Steel clamps grip the top and bottom yokes of a transformer core from front and rear, and a separator is needed in each of the four places so that the core touches no clamp and stays earthed at one point only. From the centre of the clamp's back, its flat face is 84 mm high between the bends and at least 620 long, with M12 studs crossing at ±290 at mid-height; the yoke's bearing face is 40 high and reaches 244 to each side. The clamp may stand at most 5 mm off the iron, the upper ones sit with their middle 4 mm below the yoke's and can slide up to 4 mm further down as the coils are pressed, everything is oven-dried and then lies in oil of up to 115 °C, and 2,000 pieces are needed a year.

The core must be insulated from its clamps under steady pressure in hot oil. Pressboard does this: it soaks up oil, bears the squeeze and is die-cut from flat sheet.

- **Thickness:** 2 mm. A loop through core and clamp sees only a few volts, so insulation doesn't call for more. Thin board also shrinks little in the oven, which keeps the clamp tight.
- **Height:** 84, the whole flat of the clamp's back. On the lower clamps it stands 22 mm past the yoke's bearing face above and below. On the upper ones, which end up to 8 mm low, at least 14 mm is left above, so that face stays covered.
- **Length:** 620, well past the yoke's ends and 20 beyond each stud.
- **Holes:** two of Ø13.5 at ±290. The studs hang the board in place and carry it along when the clamp slides.

The outline is symmetrical, so it can't be fitted the wrong way round.

CAD program (build123d, mm):

```python
"""Clamp liner."""

from build123d import *

CLEARANCE = {5: 5.5, 6: 6.6, 8: 9, 10: 11, 12: 13.5}
PACKETS = ((100, 45), (85, 69), (65, 88), (40, 102))  # strip width and stack over it: four steps, 80 cm2 of iron
YOKE_H = PACKETS[0][0]
BOARD_T = 2
CLAMP_L = 620
CLAMP_T = 4
CROSS_X = 290
STANDING = (Align.CENTER, Align.CENTER, Align.MIN)
length = CLAMP_L
width = YOKE_H - 4 * CLAMP_T
t = BOARD_T
holes = [(x, 0, CLEARANCE[12]) for x in (-CROSS_X, CROSS_X)]

with BuildPart() as part:
    Box(length, width, t, align=STANDING)
    for x, y, d in holes:
        with Locations((x, y)):
            Hole(d / 2)

result = part.part
```
